- Holds a satellite antenna's mast upright on a drone's arm.
- Datum: the axis of the arm's tube, 45 mm in outside diameter.
- The tube is free for 148 mm between two other fittings, and its end is open during assembly.
- Mast: a rod 8 mm in diameter, square to the tube, with its lower end 27 mm above the axis. It is bonded in.
- Antenna: 45 g, 64 mm across, with its base 110 mm above the axis. It contains a compass, so nothing magnetic may be near it.
- The rotors shake it constantly. It must not turn on the tube, but must allow the antenna to be set upright.
- The tube must not be drilled here.
- Rain and sun; 200 a year.

With no holes allowed in the tube, the clamp has to grip by friction and still turn while the antenna is set upright. A slit ring does both: 45.1 mm bore, 50 mm outside, with a 3 mm slit underneath and an M4 screw across two lugs. It slides on over the open end of the tube.

A boss on top rises to 42 mm, so the rod sits 15 mm deep in an 8.1 mm hole, nearly two diameters of bond. The hole stops at 27 mm and leaves 4.4 mm of metal over the tube.

The whole outline lies in one plane, so it is milled from 14 mm plate, which leaves 3 mm either side of the rod. Fillets of 4.5 mm join the boss to the thin ring. 6061 is not magnetic, which the compass requires.

The model, in build123d:

```python
"""Mast clamp."""

from math import acos, hypot, sin, tan
from build123d import *

ARM_D = 45
CLEAR = {2.5: 2.9, 3: 3.4, 4: 4.5, 5: 5.5, 6: 6.6}
SLIT = 3
SLIP = 0.1
ARM_SEAT = ARM_D + SLIP
LUG_Z = -36
LUG_SCREW_Z = -30.5
MOUNT_OD = 50
MAST_D = 8
MAST_FROM = 27
MAST_CLAMP_T = 14
MAST_LUG_W = 16
MAST_BOSS_Z = 42


def outline(*corners):
    """A face through corners (x, y) or (x, y, radius)."""
    if sum(a[0] * b[1] - a[1] * b[0] for a, b in zip(corners, corners[1:] + corners[:1])) < 0:
        corners = corners[::-1]
    points = [Vector(c[0], c[1]) for c in corners]
    runs = []
    for k, corner in enumerate(corners):
        here = points[k]
        if len(corner) == 2:
            runs.append((here, None, here))
            continue
        a, b = (points[k - 1] - here).normalized(), (points[(k + 1) % len(points)] - here).normalized()
        half = acos(a.dot(b)) / 2
        reach = corner[2] / tan(half)
        runs.append((here + a * reach, here + (a + b).normalized() * (corner[2] / sin(half) - corner[2]), here + b * reach))
    edges = []
    for (start, middle, end), after in zip(runs, runs[1:] + runs[:1]):
        if middle is not None:
            edges.append(Edge.make_three_point_arc(start, middle, end))
        if (after[0] - end).length > 1e-6:
            edges.append(Edge.make_line(end, after[0]))
    return Face(Wire(edges))


def both_sides(*corners):
    """A face through the corners of a right half, and their mirror images."""
    return outline(*corners, *[(-c[0], *c[1:]) for c in corners[::-1]])


def bore(places, way, d, depth):
    """Holes from each place along way."""
    add([Solid.make_cylinder(d / 2, depth, Plane(origin=at, z_dir=way)) for at in places], mode=Mode.SUBTRACT)


def block(xs, ys, zs, mode=Mode.ADD):
    add(Solid.make_box(*(abs(b - a) for a, b in (xs, ys, zs)), Plane((min(xs), min(ys), min(zs)))), mode=mode)


def across(width):
    return -width / 2, width / 2


X, Y, Z = Vector(1, 0, 0), Vector(0, 1, 0), Vector(0, 0, 1)


def mast_clamp_face():
    with BuildSketch() as face:
        Circle(MOUNT_OD / 2)
        add(both_sides((MAST_CLAMP_T / 2, 0), (MAST_CLAMP_T / 2, MAST_BOSS_Z, 2)))
        add(both_sides((MAST_LUG_W / 2, LUG_Z, 2), (MAST_LUG_W / 2, 0)))
        fillet([v for v in face.vertices() if abs(hypot(v.X, v.Y) - MOUNT_OD / 2) < 0.01 and abs(v.X) < 10], 4.5)
    return face.sketch


with BuildPart() as clamp:
    extrude(Plane.YZ * mast_clamp_face(), amount=MAST_CLAMP_T / 2, both=True)
    bore([(-MAST_CLAMP_T, 0, 0)], X, ARM_SEAT, 2 * MAST_CLAMP_T)
    block(across(MAST_CLAMP_T), across(SLIT), (LUG_Z, 0), Mode.SUBTRACT)
    bore([(0, 0, MAST_FROM)], Z, MAST_D + SLIP, MAST_BOSS_Z)
    bore([(0, 0, LUG_SCREW_Z - 1)], -Y, CLEAR[4], 10)
    bore([(0, 0, LUG_SCREW_Z - 1)], Y, 4, 10)

result = clamp.part
```
